This plate hangs a vertical axis on a gantry's cross axis and sets it square. The datum is on the cross carriage's front face, level with its screw, in the middle: x across, y up, z forward.

- Carriage: 65 mm long, y = -23.5 to 23.5, top flank machined; M4 threads 7.5 mm deep at x = -14.5 and 10.5, y = ±12.5.
- Upper slider block, face at z = -0.5, y = 33 to 63: M4 threads 8 mm deep at x = ±26.5, y = 40 and 56. A shim, picked from 0.3 to 0.7 mm to suit the gap, goes between it and the plate, so that the two guides don't strain each other. The block comes down from above with its beam (y = 28 to 68), last but for the shim.
- Vertical profile: 40 mm wide as extruded, centred on x = 0, back at z = 11, slots for M4 nuts at x = ±10.

The payload is 98 N acting at z = 82, and the axis adds about 2.5 kg. Stay below y = 130. We make 400 a year for dry rooms.

Squareness comes from machined faces and dowels, so that it needs no adjusting at assembly. Two 3 mm dowels in the back, at x = ±26, y = 25, rest on the carriage's top flank. In front the profile lies against one flank of a milled channel, at x = 20. The channel is 40.5 mm wide to accept the profile as extruded, with all the play at the other side.

The plate is 6061-T6, 65 × 109 × 14 mm. Payload bending is about 98 × 0.082 = 8 N m, which is little for this section. The thickness is used by screw heads, sunk 8.5 mm from the front and 6.2 mm from behind.

The profile's screws, at y = 27.5 and 78, are driven from behind before the beam is there. The upper block's screws lie outside the channel and can still be reached at the end. A 1 mm chamfer on the top rear edge leads the block in.

The model, in build123d:

```python
"""Adapter plate. z = 0 lies on the X carriage, y = 0 is level with the X screw; the Z profile lies in the channel, against one flank."""

import math
from build123d import *

CLEARANCE = {3: 3.4, 4: 4.5, 5: 5.5}
COUNTERBORE = {3: 6, 4: 8, 5: 9.5}
DRILL_POINT = 140
DOWEL_D = 3
DOWEL_PRESS_D = 2.97
DOWEL_IN_PLATE = 4.5
DOWEL_PILOT_D, DOWEL_LEAD_IN, PAST_REAMER = 2.8, 0.3, 0.6
PROFILE_W = 40
SLOT_X = 10
CARRIAGE_W = 47
CARRIAGE_L = 65
TOOL_HOLES = [(x, y) for y in (18, 43) for x in (-12.5, 12.5)]
X_MODULE_Z, BEAM_Z = 104, 152
ADAPTER_T, ADAPTER_BELOW, ADAPTER_ABOVE = 14, 23, 86
ADAPTER_CHANNEL_W, ADAPTER_CHANNEL, ADAPTER_SEAT, Z_SCREW_SEAT = 40.5, 3, 5.5, 4.8
ADAPTER_CHANNEL_X = (PROFILE_W - ADAPTER_CHANNEL_W) / 2  # the Z profile, as wide as extruded, lies against the channel's +x flank, and all the play at the other
CHANNEL_LEAD_IN, ADAPTER_LEAD_IN = 0.3, 1  # for the Z profile, and for the spacer as the beam comes down
ADAPTER_DOWELS = [(x, (CARRIAGE_W + DOWEL_D) / 2) for x in (-26, 26)]  # they rest on the X carriage's upper flank and set Z square to X
RAIL_RISE = BEAM_Z - X_MODULE_Z
SPACER_HOLES = [(x, CARRIAGE_L / 2 + y) for y in (-26.5, 26.5) for x in (-8, 8)]
ADAPTER_HOLES = [(CARRIAGE_L / 2 - y, rise - x) for holes, rise in ((TOOL_HOLES, 0), (SPACER_HOLES, RAIL_RISE)) for x, y in holes]
Z_SCREW_HOLES = [(side * SLOT_X, rise) for rise in (27.5, 78) for side in (-1, 1)]  # driven from behind, before the beam is there
ON_EDGE = (Align.CENTER, Align.MIN)


def point_length(d):
    return d / 2 / math.tan(math.radians(DRILL_POINT / 2))


def turned(*points):
    """A solid of revolution about Z through (radius, z) points."""
    with BuildPart(mode=Mode.PRIVATE) as part:
        with BuildSketch(Plane.XZ):
            Polygon(*points, align=None)
        revolve(axis=Axis.Z)
    return part.part


def dowel_hole(d, depth, beyond):
    """What a blind reamed hole takes away, from z = 0 down; its pilot drill goes on beyond the reamer."""
    r, pilot = d / 2, DOWEL_PILOT_D / 2
    return turned((0, 0), (0, -depth - beyond - point_length(DOWEL_PILOT_D)), (pilot, -depth - beyond), (pilot, -depth), (r, -depth), (r, -DOWEL_LEAD_IN), (r + DOWEL_LEAD_IN, 0))


dowel = dowel_hole(DOWEL_PRESS_D, DOWEL_IN_PLATE, PAST_REAMER)
with BuildPart() as part:
    with BuildSketch(Plane.XZ.offset(ADAPTER_BELOW)):
        Rectangle(CARRIAGE_L, ADAPTER_T, align=ON_EDGE)
        with Locations((ADAPTER_CHANNEL_X, ADAPTER_T - ADAPTER_CHANNEL)):
            Rectangle(ADAPTER_CHANNEL_W, ADAPTER_CHANNEL, align=ON_EDGE, mode=Mode.SUBTRACT)
    extrude(amount=-ADAPTER_BELOW - ADAPTER_ABOVE)
    chamfer(part.edges().filter_by(Axis.Y).group_by(Axis.Z)[-1].sort_by(Axis.X)[1:3], CHANNEL_LEAD_IN)
    chamfer(part.edges().filter_by(Axis.X).group_by(Axis.Z)[0].sort_by(Axis.Y)[-1], ADAPTER_LEAD_IN)
    with Locations(*ADAPTER_DOWELS):
        add(dowel, rotation=(180, 0, 0), mode=Mode.SUBTRACT)
    with Locations(*[(-x, y, ADAPTER_T) for x, y in ADAPTER_HOLES]):
        CounterBoreHole(CLEARANCE[4] / 2, COUNTERBORE[4] / 2, ADAPTER_T - ADAPTER_SEAT)
    with Locations(*[Location((x, y, 0), (180, 0, 0)) for x, y in Z_SCREW_HOLES]):
        CounterBoreHole(CLEARANCE[4] / 2, COUNTERBORE[4] / 2, ADAPTER_T - ADAPTER_CHANNEL - Z_SCREW_SEAT)

result = part.part
```
